Background: in a children's tic-tac-toe set, one player's mark is an "X" that lies loose in a walled square cell. The other player's is a white ring.

The cell is 34.5 mm square with walls 3 mm high and a flat floor. Some of its corners have a 1.5 mm radius. Taking the cell's centre as datum, the X must:
- drop in without force once finished, even in damp air, and slide at most 2.5 mm in any direction;
- always read as an X, never as a plus;
- be too big for the 31.7 mm bore of the small-parts cylinder, however it is turned;
- let a child's fingers pinch it and lift it out, with its top at most 7 mm above the floor;
- take a 100 N press from a hand while lying flat;
- have no sharp points.

Yearly need: 80,000, made cheaply and not of plastic.

Setting the arms toward the cell's corners solves both size limits. With 10 mm arms and 42.5 mm from tip to tip, the enclosing square is 33 mm: it has 1.5 mm of play in all between the walls and can't fit inside a 31.7 mm bore. A plus of 33 mm tip to tip would be only 26.3 mm wide across its diagonal and would slip in. The long diagonal also stops the piece turning more than about 4°, so it stays an X.

The tips are half-round, 5 mm in radius, safe to handle and clear of the rounded cell corners. Between neighbouring tips is a 13 mm opening, so two fingers can pinch the middle. At 4 mm thick it also stands 1 mm above the walls.

Plywood gives both arms long grain; solid wood would leave one arm weak. A laser cuts the single outline with crisp notches, and black paint hides the char. Tumbling comes before painting. About 60 µm of paint leaves 1.38 mm of play, or just under 2 mm corner to corner.

The part in CadQuery (millimetres):

```python
"""Cross."""

from math import cos, radians
import cadquery as cq

PIECE_SIZE = 33  # the nought's diameter, and the square round the cross
PIECE_THICKNESS = 4  # stands proud of the grid for the fingers
ARM_WIDTH = 10
ARM_ANGLE = 45
ARM_SPAN = (PIECE_SIZE - ARM_WIDTH) / cos(radians(ARM_ANGLE)) + ARM_WIDTH  # tip to tip

arm = cq.Workplane("XY").slot2D(ARM_SPAN, ARM_WIDTH, ARM_ANGLE).extrude(PIECE_THICKNESS)
cross = arm.union(
    cq.Workplane("XY").slot2D(ARM_SPAN, ARM_WIDTH, -ARM_ANGLE).extrude(PIECE_THICKNESS)
)

result = cross
```
